Where two lids of the robot's body meet, something must hold their corners and the top rails, yet leave the inside free from end to end. There are two such places in each robot, so we need six pieces a year.

Datum: the body's middle, the floor's top, and the plane where the lids meet. The lids' M3 screws come down at ±73 mm, 15 mm to either side of that plane. The top rails' screws come down at ±93, in the plane. All these parts rest at 87 mm height. M3 screws come up through the floor at ±92, 15 mm to one side of the plane; call that the near side.

Cables and battery fill the middle up to 76 mm high and 73 mm to each side. The battery, 46 mm wide, with its connector beside it out to 50 mm, is lifted out past the far side of the plane. The side panels' lugs reach in to ±101 mm. A lid may carry 20 N.

The inside must stay open, so this is an arch: a bent channel of 1.5 mm 5052-H32 with a 168 mm wide, 78 mm high opening. Two legs of 16 mm remain, each with a 17 mm foot for its floor screw. Laser and brake suit six a year. The laser leaves sharp edges, and the battery, the cables and a hand pass close by them. So I have them broken by 0.3 mm on both faces of the sheet before it is bent. Only the clinch nuts' holes are left as cut, as the nuts need the metal at their rims.

The top flange is 52 mm deep and centred on the lids' joint, so it reaches the screws of both lids and of the top rails. A full flange would stand in the battery's way. I notch it 120 mm wide, which passes the pack and its connector, and leave 18 mm of flange next to the web.

That leaves an angle of about 18 × 9 mm as the beam over the opening. With 20 N in the middle of 168 mm, the moment is 840 N mm. On a section modulus of about 31 mm³ that is 27 MPa, far below the sheet's yield. Holes of 4.2 mm take M3 clinch nuts, as the sheet is too thin to tap.

The part in CadQuery (millimetres):

```python
"""Middle bulkhead. The web's back is at y = 0, the lids meet at y = 26, and the far side is toward +y."""

import cadquery as cq

CLINCH = {3: (4.2, 6.3, 1.5), 4: (5.4, 7.9, 2)}  # shank, body, height
WALL_H = 87
EDGE_BREAK = 0.3  # on both faces along the cut edges, before bending; not at the clinch nuts' holes
BULKHEAD_T, BULKHEAD_R, BULKHEAD_HALF, BULKHEAD_FOOT, FOOT_SCREW = 1.5, 1.5, 100, 17, (92, 11)
MID_FLANGE = 52
MID_NOTCH = (120, 18)
ARCH = (168, 78)
LID_L = 152
LID_SCREW = (73, 61)
TOP_RAIL_SCREW = 93


def channel(t, r, height, bottom, top, half_length):
    """A bent sheet along x: the web's back at y = 0, flanges of these lengths toward +y, inner radius r."""
    return (
        cq.Workplane("YZ", origin=(-half_length, 0, 0))
        .polyline([
            (0, 0), (bottom, 0), (bottom, t), (t, t),
            (t, height - t), (top, height - t), (top, height), (0, height),
        ])
        .close()
        .extrude(2 * half_length)
        .edges("|X").edges(">>Y[1]").fillet(r)
        .edges("|X").edges("<Y").fillet(r + t)
    )


FOOT_NUTS = [(s * FOOT_SCREW[0], FOOT_SCREW[1]) for s in (1, -1)]
LID_NUT = LID_L / 2 - LID_SCREW[1]
MID_NUTS = [(s * x, MID_FLANGE / 2 + y) for s in (1, -1) for x, y in ((LID_SCREW[0], LID_NUT), (LID_SCREW[0], -LID_NUT), (TOP_RAIL_SCREW, 0))]


def make_middle_bulkhead():
    """An arch over battery and cables. Its top flange is notched, so that the battery lifts out"""
    arch = (
        cq.Workplane("XZ")
        .rect(ARCH[0], 2 * ARCH[1])
        .extrude(-BULKHEAD_FOOT)
        .edges("|Y").fillet(12)
    )
    notch = (
        cq.Workplane("XY", origin=(0, MID_NOTCH[1] + MID_FLANGE / 2, WALL_H))
        .rect(MID_NOTCH[0], MID_FLANGE)
        .extrude(-BULKHEAD_T)
        .edges("|Z").fillet(6)
    )
    foot_holes = cq.Workplane("XY").pushPoints(FOOT_NUTS).circle(CLINCH[3][0] / 2).extrude(BULKHEAD_T)
    top_holes = (
        cq.Workplane("XY", origin=(0, 0, WALL_H))
        .pushPoints(MID_NUTS)
        .circle(CLINCH[3][0] / 2)
        .extrude(-BULKHEAD_T)
    )
    frame = (
        channel(BULKHEAD_T, BULKHEAD_R, WALL_H, BULKHEAD_FOOT, MID_FLANGE, BULKHEAD_HALF)
        .cut(arch)
        .cut(foot_holes)
        .cut(top_holes)
        .cut(notch)
    )
    legs = frame.edges("|Z").filter(lambda e: e.Length() > 2 * BULKHEAD_T).vals()
    ends = frame.edges("|X").filter(lambda e: e.Center().y > BULKHEAD_FOOT - 1).vals()
    return frame.newObject(legs + ends).chamfer(EDGE_BREAK)  # each runs on round the corners and bends that follow it smoothly


result = make_middle_bulkhead()
```
